- Holds 16 L of disinfectant on top of a fogging robot; the fog rises through its middle.
- Datum: fog axis, on the housing's rim; y rearward, z up, in mm.
- Housing: 356 × 382, corners R30. Pillars with M5 threads at (±100, −82), tops at z = 4, reached from above.
- Floor: separate 3 mm plate, welded in from below, top at z = 64.
- Turning pipe: spigot 40 long, 65.3 at the flange and tapering to 64.3, 134 flange; 65 × 3 O-ring.
- Filler bung: 62, at (0, 112), its neck 22 deep.
- Top cover at z = 221; 2.9 screws at x = ±119, y = 0 and ±50, and at y = 159, x = 0 and ±43.
- Handle: 255 wide, at the front top edge, from z = 163 up; 2.9 screws at y = −150, x = ±35 and ±105.
- Rear wall: gauge studs, 10 across, at x = 90, z = 78 and 188; hose clip, 5 hole, at x = 0, z = 44.
- Lifted off empty. 1,000 a year.

A hollow with a chimney, two screw wells and a seal seat suits one injection moulding, open below. Blow moulding would make the shell but not those seats. Polypropylene resists the disinfectants and welds to its floor.

Walls are 4 mm, and the skirt below the floor 2.5 mm. The step between them is the ledge on which the floor is welded. From floor to filler neck there are 135 mm over 0.1276 m², or 17.2 L. Chimney, wells and handle recess take 0.9 L, which leaves 16.3 L.

The O-ring seat is 70.6 mm wide. Round the 65.3 mm spigot this leaves 2.65 mm for a 3 mm cord, a squeeze of 12 %: tight, yet the pipe still turns by hand.

The wells bring the two fixing screws down through the liquid space without a seal. A recess at the front takes the handle, and two small ledges at the rear give the other hand a hold. Gauge and clip holes are drilled in a jig, so the mould needs no slides for them.

The part in FreeCAD (millimetres):

```python
"""Tank. Origin: on the fog axis, at the ground under the robot; the housing's rim, the brief's datum, is at z = 534 here."""

import FreeCAD as App
import Part
from FreeCAD import Vector
import math

UP = Vector(0, 0, 1)
LEFT = Vector(-1, 0, 0)
BOTH = (-1, 1)


def sin(degrees):
    return math.sin(math.radians(degrees))


def cos(degrees):
    return math.cos(math.radians(degrees))


def tan(degrees):
    return math.tan(math.radians(degrees))


def grid(xs, ys):
    return [(x, y) for x in xs for y in ys]


PILOT, BOSS_D, BOSS_H, BOSS_FLOOR = 2.3, 7, 9.5, 2.5  # for 2.9 screws in plastic
FOG_W = 356
FOG_L = 382
FOG_R = 30
FOG_CORE = (FOG_W / 2 - FOG_R, FOG_L / 2 - FOG_R)  # centres of the corner radii
SEAM_Z = 532
SEAM_GAP = 2
TANK_TOP = 755
CHAMFER_Z, CHAMFER_IN = 735, 19
DRAFT = 0.6  # of the deep mouldings
WALL = 3
TANK_WALL = 4
SKIRT_T = 2.5
WELLS, WELL_LOW, WELL_BORE, WELL_MOUTH, WELL_WALL = grid((-100, 100), [-82]), 538, 18, 22.2, 2.5  # two screws hold the tank; put on back to front, it stands high, because the wells then meet the fog basin inside the housing
WELL_SCREW_HOLE = 7
GRIP_XS, GRIP_DEEP = (15, 95), 14  # finger ledges opposite the handle
TANK_FLOOR_Z = 595
POCKET_W, POCKET_LOW, POCKET_BACK, POCKET_R = 256, 697, -166, 8
TOP_SCREWS = grid((-119, 119), (-50, 0, 50)) + grid((-43, 0, 43), (159,))
HANDLE_SCREWS = grid((-105, -35, 35, 105), (-150,))
FILLER_Y = 112
FILLER_D = 62
FILLER_L = 22
GAUGE_X, GAUGE_ZS, GAUGE_HOLE = 90, (612, 722), 10.2
CHIMNEY_D, SEAL_SEAT_D, SEAL_SEAT_H, FLANGE_D = 65.9, 70.6, 3.8, 134  # the O-ring is squeezed 12 % and fitted with silicone grease
HOLDER_Z = 578
HOLDER_HOLE = 5


def outline(plane, *corners):
    """A face on plane with a closed outline through corners (u, v), or (u, v, radius) where the corner is rounded."""
    points = [plane.multVec(Vector(corner[0], corner[1], 0)) for corner in corners]
    bends = []
    for i, corner in enumerate(corners):
        point = points[i]
        if len(corner) > 2:
            radius = corner[2]
            back = (points[i - 1] - point).normalize()
            ahead = (points[(i + 1) % len(points)] - point).normalize()
            half = back.getAngle(ahead) / 2
            reach = radius / math.tan(half)
            middle = (back + ahead).normalize() * (radius / math.sin(half) - radius)
            bends.append((point + back * reach, point + middle, point + ahead * reach))
        else:
            bends.append((point,))
    edges = []
    for bend, following in zip(bends, bends[1:] + bends[:1]):
        if len(bend) > 1:
            edges.append(Part.Arc(*bend).toShape())
        edges.append(Part.LineSegment(bend[-1], following[0]).toShape())
    return Part.Face(Part.Wire(edges))


def level(z):
    return App.Placement(Vector(0, 0, z), App.Rotation())


def across(x):
    """Sketch plane (y, z) at x; its normal is +x."""
    return App.Placement(Vector(x, 0, 0), App.Rotation(Vector(1, 1, 1), 120))


def facing(y):
    """Sketch plane (x, z) at y; its normal is -y."""
    return App.Placement(Vector(0, y, 0), App.Rotation(Vector(1, 0, 0), 90))


def holes(plane, spots, diameter, depth):
    """Drills that start 1 mm above plane and go against its normal."""
    down = plane.Rotation.multVec(Vector(0, 0, -1))
    return [Part.makeCylinder(diameter / 2, depth, plane.multVec(Vector(u, v, 1)), down) for u, v in spots]


def pins(spots, low, high, d_low, d_high=None):
    """Upright cylinders, or cones where they have draft."""
    if d_high is None:
        return [Part.makeCylinder(d_low / 2, high - low, Vector(x, y, low)) for x, y in spots]
    return [Part.makeCone(d_low / 2, d_high / 2, high - low, Vector(x, y, low)) for x, y in spots]


def turned(*corners):
    """A solid of revolution about z from its half section (radius, z)."""
    return outline(facing(0), *corners).revolve(Vector(0, 0, 0), UP, 360)


def rounded_body(core, *corners):
    """A box with round corners whose side has the half section (radius, z), measured from the corners' centres at +-core."""
    x, y = core
    low, high = corners[0][1], corners[-1][1]
    body = Part.makeBox(2 * x, 2 * y, high - low, Vector(-x, -y, low))
    sides = []
    for k, (cx, cy) in enumerate(((x, y), (-x, y), (-x, -y), (x, -y))):
        corner = App.Placement(Vector(cx, cy, 0), App.Rotation(UP, 90 * k))
        face = outline(corner * facing(0), *corners)
        sides.append(face.revolve(Vector(cx, cy, 0), UP, 90))
        sides.append(face.extrude(Vector(sin(90 * k), -cos(90 * k), 0) * (2 * (x if k % 2 else y))))
    return body.multiFuse(sides).removeSplitter()


MIDDLE = [(0, 0)]
SKIRT_Z = SEAM_Z + SEAM_GAP
TANK_BED, TANK_ROOF = TANK_FLOOR_Z + WALL, TANK_TOP - TANK_WALL


def side_r(z):
    """Radius of the fogger's corners at a height: widest at the seam."""
    return FOG_R - abs(z - SEAM_Z - SEAM_GAP / 2) * tan(DRAFT)


def rear_wall(z):
    """Sketch plane (-x, up) on the outside of the fogger's rear wall, with its origin at that height."""
    lean = DRAFT if z > SEAM_Z else -DRAFT
    rotation = App.Rotation(LEFT, Vector(0, -sin(lean), cos(lean)), Vector(0, cos(lean), sin(lean)), "ZXY")
    return App.Placement(Vector(0, FOG_CORE[1] + side_r(z), z), rotation)


def handle_pocket(grow=0):
    low, half, back, top = POCKET_LOW - grow, POCKET_W / 2 + grow, POCKET_BACK + grow, TANK_TOP + 1
    lean = (top - low) * tan(1)
    front = outline(facing(0), (-half, low, POCKET_R + grow), (half, low, POCKET_R + grow), (half + lean, top), (-half - lean, top))
    side = outline(across(-POCKET_W), (-FOG_L, low - 1), (back, low - 1), (back + lean, top), (-FOG_L, top))
    return front.extrude(Vector(0, -FOG_L, 0)).common(side.extrude(Vector(2 * POCKET_W, 0, 0)))


def tank_room():
    slope = TANK_WALL * tan(22.5)
    room = rounded_body(FOG_CORE, (0, SKIRT_Z), (side_r(SKIRT_Z) - SKIRT_T, SKIRT_Z), (side_r(TANK_BED) - SKIRT_T, TANK_BED),
                        (side_r(TANK_BED) - TANK_WALL, TANK_BED), (side_r(CHAMFER_Z) - TANK_WALL, CHAMFER_Z - slope, 2), (side_r(CHAMFER_Z) - CHAMFER_IN - slope, TANK_ROOF, 2), (0, TANK_ROOF))
    return room.cut(handle_pocket(TANK_WALL))


COLLAR_SEAT = TANK_TOP - 3
SEAL_LOW = COLLAR_SEAT - SEAL_SEAT_H


def well_d(z):
    """Outside diameter of a well at a height."""
    return WELL_BORE + 2 * WELL_WALL + (WELL_MOUTH - WELL_BORE) * (z - WELL_LOW) / (TANK_TOP - WELL_LOW)


def tank_openings():
    """The chimney's bore with the seats of seal and collar, the bores of filler neck and wells, and the pilot holes of the screws."""
    chimney = turned((0, TANK_BED), (CHIMNEY_D / 2 - 1.7, TANK_BED), (CHIMNEY_D / 2, SEAL_LOW), (SEAL_SEAT_D / 2 - 0.04, SEAL_LOW), (SEAL_SEAT_D / 2 + 0.04, COLLAR_SEAT),
                     (FLANGE_D / 2 + 0.4, COLLAR_SEAT), (FLANGE_D / 2 + 0.5, TANK_TOP), (0, TANK_TOP))
    bores = pins([(0, FILLER_Y)], TANK_TOP - FILLER_L, TANK_TOP, FILLER_D - 0.8, FILLER_D)
    bores += pins(WELLS, WELL_LOW + WALL, TANK_TOP, WELL_BORE, WELL_MOUTH)
    bores += pins(WELLS, WELL_LOW, WELL_LOW + WALL, WELL_SCREW_HOLE)
    bores += pins(TOP_SCREWS + HANDLE_SCREWS, TANK_TOP - BOSS_H, TANK_TOP, PILOT)
    return chimney.multiFuse(bores)


def tank_blank():
    """The tank as moulded, before it is drilled for the level gauge and the hose holder."""
    wall = FOG_L / 2 - 1
    tank = rounded_body(FOG_CORE, (0, SKIRT_Z), (side_r(SKIRT_Z), SKIRT_Z), (side_r(CHAMFER_Z), CHAMFER_Z, 5.5), (side_r(CHAMFER_Z) - CHAMFER_IN, TANK_TOP, 5.5), (0, TANK_TOP))
    tank = tank.cut(handle_pocket()).cut(tank_room())
    near, far = GRIP_XS
    grip = outline(level(SKIRT_Z), (near, wall), (far, wall), (far, wall + GRIP_DEEP + 1, 8), (near, wall + GRIP_DEEP + 1, 8)).extrude(UP * WALL)
    added = [grip, grip.mirror(Vector(0, 0, 0), Vector(1, 0, 0))]
    added += pins(WELLS, WELL_LOW, TANK_ROOF, well_d(WELL_LOW), well_d(TANK_ROOF))
    added += pins(MIDDLE, TANK_ROOF - 2.2, TANK_ROOF, FLANGE_D + 4, FLANGE_D + 8)
    added += pins(MIDDLE, SEAL_LOW - 2.5, TANK_ROOF, SEAL_SEAT_D + 5, SEAL_SEAT_D + 6)
    added += pins(MIDDLE, TANK_BED, TANK_ROOF, CHIMNEY_D + 2, CHIMNEY_D + 5.4)
    added += pins([(0, FILLER_Y)], TANK_TOP - FILLER_L, TANK_ROOF, FILLER_D + 4, FILLER_D + 5)
    added += pins(TOP_SCREWS + HANDLE_SCREWS, TANK_TOP - BOSS_H - BOSS_FLOOR, TANK_ROOF, BOSS_D - 0.6, BOSS_D)
    return tank.multiFuse(added).removeSplitter().cut(tank_openings())


GAUGE_Z, GAUGE_PITCH = sum(GAUGE_ZS) / 2, GAUGE_ZS[1] - GAUGE_ZS[0]
GAUGE_HOLES = [(-GAUGE_X, s * GAUGE_PITCH / 2) for s in BOTH]


def make_tank():
    drills = holes(rear_wall(GAUGE_Z), GAUGE_HOLES, GAUGE_HOLE, TANK_WALL + 2)
    drills += holes(rear_wall(HOLDER_Z), MIDDLE, HOLDER_HOLE, SKIRT_T + 2)
    return tank_blank().cut(drills).removeSplitter()


result = make_tank()
Part.show(result)
```
